- Keeps one row of balls spaced between a gripper's slide and its guide head, and holds them together as a unit for assembly.
- Datum: the row's middle, at the balls' centres.
- Balls: five of 4.5 mm. The further apart the end balls are, the better they resist tipping; at least 20 mm between their centres.
- Gap between slide and head: 1 mm wide, from 6 mm below the centres to 4 mm above. In half of the gaps the drive's rack and pinion reach in from below, up to 3.8 mm under the centres. Both walls have a ball groove, about 4.4 mm high at its mouth.
- The slide moves 32.5 mm and the cage half of that, at 20 mm/s. Plates on the slide's ends, 46 mm apart, must not touch it in normal running, but may push it back with 20 N.
- Greased steel balls; dry, indoors.
- Quantity: 2,000 a year.

Between the end plates there is 46 - 16.25 = 29.75 mm for the cage. It is 29 mm long, which leaves 0.375 mm at each end. Five pockets of 4.6 mm at 5.6 mm pitch fill that length with 1 mm of metal between and beyond them, and put the end balls 22.4 mm apart.

The strip is 0.8 mm brass, 0.1 mm clear of each wall. Brass C260 runs well against steel and is soft enough to stake. The outline is laser-cut and the pockets are drilled in a jig.

Plain holes would let the balls fall out before assembly. After the balls are in, a punch raises small lips beside each pocket on both faces. They narrow it to 4.4 mm, still less than the ball, which clears the lips by 0.03 mm. The lips stand 0.2 mm out, too far for the 1 mm gap, so they are only 0.8 mm wide and lie at the balls' centre height, where they run in the grooves.

The lips are no bigger than the punch can fill. Its mark between two pockets is 3 mm long, 0.4 mm wide and 0.3 mm deep, and pushes brass to its sides, hardly along its length. In cross-section it moves 0.06 mm². The two lips beside it are 0.1 mm thick at the root and reach 0.1 mm out over the pocket, so they need 0.04 mm². Lips 0.4 mm high, 0.3 mm thick at the root and 0.15 mm out would need 0.18 mm², three times what the mark moves. A deeper mark would leave too little brass: between opposite marks there is 0.2 mm. A strip staked on trial must show that every ball stays in and turns freely.

CAD program (CadQuery, mm):

```python
"""Cage, lying flat: X runs along the row, Y is up and Z goes across the gap. The row's middle, at the balls' centres, is at (0, 0, 0.4)."""

import cadquery as cq

BALLS = 5
BALL_PITCH = 5.6
CAGE_L, CAGE_W, CAGE_T, CAGE_HOLE = 29, 6.6, 0.8, 4.6
STAKE_W, STAKE_H, STAKE_ROOT, STAKE_OVER = 0.8, 0.2, 0.1, 0.1  # lips on both faces keep each ball in its pocket
CHISEL_L, CHISEL_W, CHISEL_H = 3, 0.4, 0.3  # the punch's mark, whose metal makes the lips
BALL_X = [(k - (BALLS - 1) / 2) * BALL_PITCH for k in range(BALLS)]


def cage_blank():
    return (
        cq.Workplane("XY")
        .box(CAGE_L, CAGE_W, CAGE_T, centered=(True, True, False))
        .edges("|Z")
        .fillet(CAGE_T)
        .faces(">Z")
        .workplane(origin=(0, 0, CAGE_T))
        .pushPoints([(x, 0) for x in BALL_X])
        .hole(CAGE_HOLE)
    )


rim, face = CAGE_HOLE / 2, CAGE_T / 2
middle, mark = (0, 0, face), CHISEL_W / 2
lip = [(rim, face), (rim + STAKE_ROOT, face), (rim, face + STAKE_H), (rim - STAKE_OVER, face + STAKE_H)]

lips = cq.Workplane("XZ", origin=middle)
for x in BALL_X:
    lips = lips.polyline([(x + u, v) for u, v in lip]).close()
lips = (
    lips.extrude(STAKE_W / 2, both=True)
    .mirror("YZ", union=True)
    .mirror("XY", middle, union=True)
)

marks = cq.Workplane("XZ", origin=middle)
for k in range(BALLS + 1):
    x = (k - BALLS / 2) * BALL_PITCH
    marks = marks.polyline([(x - mark, face), (x, face - CHISEL_H), (x + mark, face)]).close()
marks = marks.extrude(CHISEL_L / 2, both=True).mirror("XY", middle, union=True)

result = cage_blank().union(lips).cut(marks)
```
